An optical receiver that counts tape holes stands open beside an operator's hands. Please design a cover for it.

Origin: on the support plate that the cover stands on, above the rail's back face; y runs to the rear.

- The receiver is screwed on a metal block 29 mm wide and 9 mm high, from y −29 to y 23. With its screws it reaches a height of 15.2 mm. In the middle of its rear face, 3.5 mm above the plate, the block has an M3 thread 7 mm deep.
- The support plate is 35 mm wide and ends at y 25. In front the block juts out over the track, where nothing may hang below it.
- The receiver's cable, 2.6 mm thick, leaves to the left at about y 14.5, height 16 mm. It is wired at its far end, so the cover must come off without unthreading it.
- To the left, the screw heads of a post stand 30.5 mm from the middle.
- No load except a knock from a hand. Normal room temperature, alcohol wipes.
- 150 a year, with no money for moulds.

This is a five-sided box, open below, that drops over block and receiver. At 150 a year a mould is ruled out, and printed PA12 gives the closed shape in one piece without folding or welding.

The walls are 2 mm thick. Inside it is 30 mm wide and reaches from y −29.5 to 23: 0.5 mm clear of the block at the sides and in front, and touching it at the back. There one M3 screw, 3.5 mm above the plate, draws the rear wall against the block. One screw is enough, because the rim stands on the plate, which keeps the box from turning about the screw.

Outside it is 34 mm wide, within the plate's 35 mm, and its rear wall stands on the plate's last 2 mm. The lower rim is level with the block's underside, so nothing hangs into the track.

A slot in the left wall, 5 mm wide, is open at the bottom and 24 mm high. The box can be lifted straight off over the cable. It is 37 mm high, with upright and top edges rounded to 1 mm.

CAD program (FreeCAD, mm):

```python
"""Counter box."""

import FreeCAD as App
import Part
from FreeCAD import Vector

CLEAR = {3: 3.4, 4: 4.5, 5: 5.5, 6: 6.6}
COUNTER_W = 35
COUNTER_H = 37
COUNTER_T = 2
COUNTER_BACK = 23
COUNTER_FRONT = -29


def block(x0, x1, y0, y1, z0, z1):
    return Part.makeBox(x1 - x0, y1 - y0, z1 - z0, Vector(x0, y0, z0))


x = COUNTER_W / 2 - 0.5
part = block(-x, x, COUNTER_FRONT - 0.5 - COUNTER_T, COUNTER_BACK + COUNTER_T, 0, COUNTER_H)
# all edges but those around the open bottom
part = part.makeFillet(1, [e for e in part.Edges if e.CenterOfMass.z > 1])
part = part.cut(block(COUNTER_T - x, x - COUNTER_T, COUNTER_FRONT - 0.5, COUNTER_BACK, 0, COUNTER_H - COUNTER_T))
part = part.cut(Part.makeCylinder(CLEAR[3] / 2, COUNTER_T, Vector(0, COUNTER_BACK, 3.5), Vector(0, 1, 0)))
part = part.cut(block(-x, COUNTER_T - x, 12, 17, 0, 24))  # way out for the sensor's cable

result = part.removeSplitter()
Part.show(result)
```
